The rear half of a quadcopter's electronics bay needs a light wall on each side, to keep grass and knocks off the receiver. It carries no flight load. Positions are (y forward, z above ground) from the frame's centre.

- At the tail it lies in a bed 1.5 mm deep in a bracket, flush with its face, with an M3 thread at (−61.6, 16.5). Above and below the bed, screw threads in the bracket leave only z 12 to 21 free at y −60.
- The bay's floor has its top at z 4 and is 2 mm thick. A slot in it, 7.4 x 1.8 mm, is centred on y −9.5.
- A circuit board overhangs the wall from y −20 forward, with its underside at z 15.8. Wires leave it sideways.
- The same piece should fit both sides.
- 3,000 a year.

The bed's depth fixes the sheet at 1.5 mm. Phenolic laminate is light and stiff enough for a wall without load, and routing gives the outline and both windows in one setting. With every feature cut straight through, the same piece fits the other side as it is.

At the tail it narrows to a tongue 8 mm high, between z 12.5 and 20.5, which stays off the bracket's threads. Behind them, from y −61.5 to its end at −64.4, its top edge rises to z 22.5. One 3.2 mm hole takes the screw. The front needs no second screw: a 4 mm tab drops into the floor's slot and stops 0.15 mm above the floor's underside. The long lower edge also runs 0.15 mm clear, so the floor seats on its posts and not on this wall.

The top edge falls from z 20.5 at the tongue to 7 at the front. Under the board's edge it is at about z 11, which leaves over 4 mm for wires.

The part in CadQuery (millimetres):

```python
"""Side plate, drawn flat: x here is y forward from the frame's centre, y here is z above ground, and the thickness runs along z."""

import cadquery as cq

BOTTOM_T = 2
THIN_T = 1.5
BOTTOM_Z = 2  # underside of the bay's floor, above ground
BAY_H = 25
BAY_Z = BOTTOM_Z + BOTTOM_T
MID_Z = BAY_Z + BAY_H / 2
PLAY = 0.15  # a side, at tabs and recesses
INSIDE_R = 1.1  # inside corner for a 2 mm cutter
M3_CLEAR = 3.2
TAB_L, TAB_ROOT_R = 4, 0.8  # roots for a 1.5 mm cutter


def tab(middle, root, tip):
    """Corners (along, out) of a tab on the edge at root."""
    a, b = middle - TAB_L / 2, middle + TAB_L / 2
    return [(a, root, TAB_ROOT_R), (a, tip, 0.5), (b, tip, 0.5), (b, root, TAB_ROOT_R)]


SKIRT_Z = BAY_Z + PLAY
SIDE_SCREW_Y, WAIST_Y = -61.6, -64.4
SIDE_TAB_Y, SIDE_END_Y = -9.5, -4
TONGUE_LOW, TONGUE_HIGH = MID_Z - 4, MID_Z + 4
SIDE_PLATE = [(WAIST_Y, TONGUE_LOW, 0), (-56, TONGUE_LOW, 1.5), (-54, SKIRT_Z, 0), *tab(SIDE_TAB_Y, SKIRT_Z, BOTTOM_Z + PLAY), (SIDE_END_Y, SKIRT_Z, 0.5),
              (SIDE_END_Y, 7, 2), (-18, 10.5, 20), (-30, 15.3, 20), (-52, TONGUE_HIGH, 12), (-61.5, TONGUE_HIGH, 2), (WAIST_Y, 22.5, 0)]
SIDE_WINDOWS = [[(-49, 7, 1.5), (-39, 7, 1.5), (-36, 13.7, 1.5), (-46, 16.2, 1.5)], [(-35, 7, INSIDE_R), (-24, 7, INSIDE_R), (-24, 10.2, INSIDE_R), (-32.3, 12.8, INSIDE_R)]]


def outline(corners):
    """A plate through the corners, each rounded by its radius."""
    body = cq.Workplane("XY").polyline([(x, y) for x, y, _ in corners]).close().extrude(THIN_T)
    for x, y, radius in corners:
        if radius:
            body = body.edges(cq.selectors.NearestToPointSelector((x, y, THIN_T / 2))).fillet(radius)
    return body


plate = outline(SIDE_PLATE)
for window in SIDE_WINDOWS:
    plate = plate.cut(outline(window))
plate = plate.faces(">Z").workplane(origin=(SIDE_SCREW_Y, MID_Z, THIN_T)).hole(M3_CLEAR)

result = plate
```
